Two live copper bars at 57 V lie between the plates of a drone's frame and must be walled in against pesticide mist. From the aircraft's centreline and centre, with the lower plate's top face as z = 0, the bars are 150 by 16 mm, centred at y = -250 and -290 mm, and the upper plate's underside is at z = 50. Over the bars that plate has an opening of 118 by 66 mm, from y = -297 to -231, shut by a hatch on a gasket. Leads leave aft at z = 24 and 39 through a rubber strip 124 mm long and 32.5 mm high. Nuts 7.9 mm across stand on the lower plate at x = ±84, y = -226 and -286; other equipment begins at x = ±92. Foam tape 2.2 mm thick is to seal the top, squeezed to 1.5 mm. One is needed per aircraft, 100 a year.

The plates and the hatch already make a floor and a roof, so the case need only be a wall: a rounded frame of 158 by 82 mm outside and 2 mm thick. It passes the bars by 2 mm at their ends and along the front one's edge, and clears the nuts beside it by 1 mm.

It has to insulate, since a loose lead may touch it. PA12 does, and it resists the spray. At 100 a year I print it rather than pay for a mould.

The wall is 48.5 mm high. That leaves the 1.5 mm for the foam under the upper plate, while the foot is bedded in sealant on the lower one. Fitting both edges hard would need a height more exact than the frame itself.

In the rear wall a notch, 124 mm wide, starts 16 mm up and is open at the top. The rubber strip drops in with its leads already through it, so no lug has to be threaded through a hole.

The part in build123d (millimetres):

```python
"""Bar case."""

from functools import cache
from build123d import *

ARM_Z = 580
PLATE_T = 2.5
FRAME_GAP = 50
FLOOR_Z = ARM_Z - FRAME_GAP / 2 - PLATE_T  # underside of the bottom plate
DECK_Z = ARM_Z + FRAME_GAP / 2 + PLATE_T  # face of the top plate
BAR_CASE, CASE_WALL, CASE_GLAND = (79, -302, -220), 2, (62, 571)  # half width, front, back; half width and foot of the leads' seal
SEAL_GAP = 1.5
CUT = Mode.SUBTRACT


def brick(x0, x1, y0, y1, z0, z1, r=0, inset=0):
    """A block between these faces; r, if given, rounds all edges, and inset gives the same shape a wall further in."""
    solid = Solid.make_box(x1 - x0 - 2 * inset, y1 - y0 - 2 * inset, z1 - z0 - 2 * inset, Plane((x0 + inset, y0 + inset, z0 + inset)))
    return solid.fillet(r - inset, solid.edges()) if r else solid


def fence(half, front, back, wall, z0, z1):
    """A wall round a rounded rectangle."""
    with BuildPart() as ring:
        with BuildSketch(Plane.XY.offset(z0)), Locations((0, (front + back) / 2)):
            RectangleRounded(2 * half, back - front, 5)
            RectangleRounded(2 * (half - wall), back - front - 2 * wall, 5 - wall, mode=CUT)
        extrude(amount=z1 - z0)
    return ring.part


CASE_TOP = DECK_Z - PLATE_T - SEAL_GAP


def case_gland(grow=0):
    return brick(-CASE_GLAND[0], CASE_GLAND[0], BAR_CASE[2] - CASE_WALL - grow, BAR_CASE[2] + grow, CASE_GLAND[1], CASE_TOP)


@cache
def make_bar_case():
    """With the two frame plates and the hatch it shuts the bus bars in. The lower plate's top face is at z = 555 here."""
    with BuildPart() as case:
        add(fence(*BAR_CASE, CASE_WALL, FLOOR_Z + PLATE_T, CASE_TOP))
        add(case_gland(1), mode=CUT)
    return case.part


result = make_bar_case()
```
